Three planet gears drive the output flange of a robot joint through 6 mm pins. The flange holds the pins' front ends; design the part that holds their rear ends and carries that share of the load back to the flange.

Zero is the face the part sits on, a clamp plate 1.5 mm thick that stands 0.3 mm off the flange; rearward is positive.
- Pins: on a 31.5 mm circle from 0°, ending at 14.6. Their flange seats run from -7.4 to -1.8. Each takes 2.05 kN at peak, centred at 6.4.
- Planets: 22 mm across; with washers and play they need 12.8 mm of height.
- Flange: M3 threads on 33 mm and 3 mm dowels on 24.8 mm, both from 60°; dowels end at 4.
- A 12.3 mm sun gear passes through the centre.
- A ring magnet, 40 × 44 × 1.5 mm, turns with the part at its rear end.
- The ring gear's teeth leave 50.9 mm; the next carrier starts at 15.5.

By levers about the two seats, the rear one takes (6.4 + 4.6) / (13.7 + 4.6) = 60% of each pin's load, or 1.23 kN. It bears on about 1.3 mm of the pin: 1,230 / (6 × 1.3) = 158 MPa, which 7075-T6 stands.

The cage is a turned ring, 43 mm outside and 15.1 mm high, with three 23.2 mm pockets milled for the planets. What remains is a 2.3 mm end plate on three legs, one piece, so no joint lies between pin and leg. Each leg has a reamed hole for a dowel, which takes 1,230 × 15.75 / 12.4 = 1.56 kN, and a counterbored hole for an M3 screw with 9 mm of grip.

The pin holes narrow to 5.4 mm in the last 0.3 mm, so a pin can't creep out toward the next carrier. The 18 mm bore clears the sun. At the rear a step of 39.96 mm diameter centres the magnet, with 0.04 mm for glue.

The model, in FreeCAD:

```python
"""Planet cage. It props the planet pins' far ends, shuts them in, and passes their share of the torque to the flange by dowels."""

import math
import FreeCAD as App
import Part
from FreeCAD import Vector


class Holes:
    def __init__(self, circle, count, start, d):
        self.circle, self.count, self.start, self.d = circle, count, start, d


class Ring:
    def __init__(self, bore, d, width):
        self.bore, self.d, self.width = bore, d, width


EDGE, LEAD = 0.2, 0.3  # edge break and lead-in
BOND = 0.04
CLEARANCE = {2: 2.2, 2.5: 2.7, 3: 3.4}
CAGE_SCREWS = Holes(33, 3, 60, 3)
CAGE_DOWELS = Holes(24.8, 3, 60, 3)
ROLLER_BEARING = Ring(40, 51, 5)
RING_MAGNET = Ring(40, 44, 1.5)
SEAL = Ring(44, 49, 2.5)
OUTPUT_MODULE, OUTPUT_SUN, OUTPUT_PLANET = 0.7, 15, 30
OUTPUT_NEEDLES = Ring(6, 9, 10)
OUTPUT_WASHER = Ring(6.1, 12, 1.2)
PLANETS = 3
END_PLAY = 0.2
OUTPUT_PINS = Holes(OUTPUT_MODULE * (OUTPUT_SUN + OUTPUT_PLANET), PLANETS, 0, OUTPUT_NEEDLES.bore)
PIN_LEDGE, PIN_LEDGE_T = 0.3, 0.3  # the step that stops a pin at the end of a through hole
OUTPUT_GAP = OUTPUT_NEEDLES.width + 2 * OUTPUT_WASHER.width + 2 * END_PLAY
FLANGE_D = SEAL.bore
FLANGE_LIP = 4.5
CLAMP_T = 1.5
CAGE_T = 2.3
CLAMP_Z = FLANGE_LIP + ROLLER_BEARING.width
REAM_STOCK = 0.2
REAM_ROOM = 0.5
CAGE_DOWEL_Z, CAGE_DOWEL_L = 5, 10
CAGE_Z = CLAMP_Z + CLAMP_T
CAGE_H = OUTPUT_GAP + CAGE_T
CAGE_BORE, PLANET_ROOM, CAGE_GRIP, CAGE_COUNTERBORE = 18, 23.2, 9, 6


def around(holes, shape):
    """Copies of a shape at each of the holes."""
    first = shape.translated(Vector(holes.circle / 2, 0, 0))
    return [first.rotated(Vector(0, 0, 0), Vector(0, 0, 1), holes.start + k * 360 / holes.count)
            for k in range(holes.count)]


def level(z):
    return Vector(0, 0, z)


def corners(profile):
    """The (radius, z) corners of a turned profile given as (diameter, z) or (diameter, z, chamfer)."""
    points, out = [(d / 2, z) for d, z, *_ in profile], []
    for k, (here, (_, _, *size)) in enumerate(zip(points, profile)):
        for other in (points[k - 1], points[(k + 1) % len(points)]) if size else ():
            out.append(tuple(a + (b - a) * size[0] / math.dist(here, other) for a, b in zip(here, other)))
        if not size:
            out.append(here)
    return out


def half_section(profile):
    points = [Vector(r, 0, z) for r, z in corners(profile)]
    return Part.Face(Part.makePolygon(points + points[:1]))


def dowel_hole(d, depth):
    """The room of a blind reamed hole, with its lead-in and drilled run-out, up from z = 0."""
    return [
        Part.makeCylinder(d / 2, depth),
        Part.makeCylinder((d - REAM_STOCK) / 2, depth + REAM_ROOM),
        Part.makeCone(d / 2 + EDGE, d / 2, EDGE),
    ]


CAGE_DOWEL_DEPTH = CAGE_DOWEL_Z + CAGE_DOWEL_L + REAM_ROOM - CAGE_Z
CAGE_PROFILE = [(CAGE_BORE, 0), (FLANGE_D - 1, 0, EDGE), (FLANGE_D - 1, CAGE_H - RING_MAGNET.width),
                (RING_MAGNET.bore - BOND, CAGE_H - RING_MAGNET.width), (RING_MAGNET.bore - BOND, CAGE_H, LEAD), (CAGE_BORE, CAGE_H, EDGE)]

pin_room = [
    Part.makeCylinder(PLANET_ROOM / 2, OUTPUT_GAP),
    Part.makeCylinder(OUTPUT_PINS.d / 2 - PIN_LEDGE, CAGE_H),
    Part.makeCylinder(OUTPUT_PINS.d / 2, CAGE_T - PIN_LEDGE_T, level(OUTPUT_GAP)),
    Part.makeCone(OUTPUT_PINS.d / 2 + EDGE, OUTPUT_PINS.d / 2, EDGE, level(OUTPUT_GAP)),
]
screw_room = [
    Part.makeCylinder(CLEARANCE[CAGE_SCREWS.d] / 2, CAGE_H),
    Part.makeCylinder(CAGE_COUNTERBORE / 2, CAGE_H - CAGE_GRIP, level(CAGE_GRIP)),
]
dowel = dowel_hole(CAGE_DOWELS.d, CAGE_DOWEL_DEPTH)

cage = half_section(CAGE_PROFILE).revolve(Vector(0, 0, 0), Vector(0, 0, 1), 360)
for holes, tools in ((OUTPUT_PINS, pin_room), (CAGE_SCREWS, screw_room), (CAGE_DOWELS, dowel)):
    for tool in tools:
        cage = cage.cut(around(holes, tool))

result = cage.removeSplitter()
Part.show(result)
```
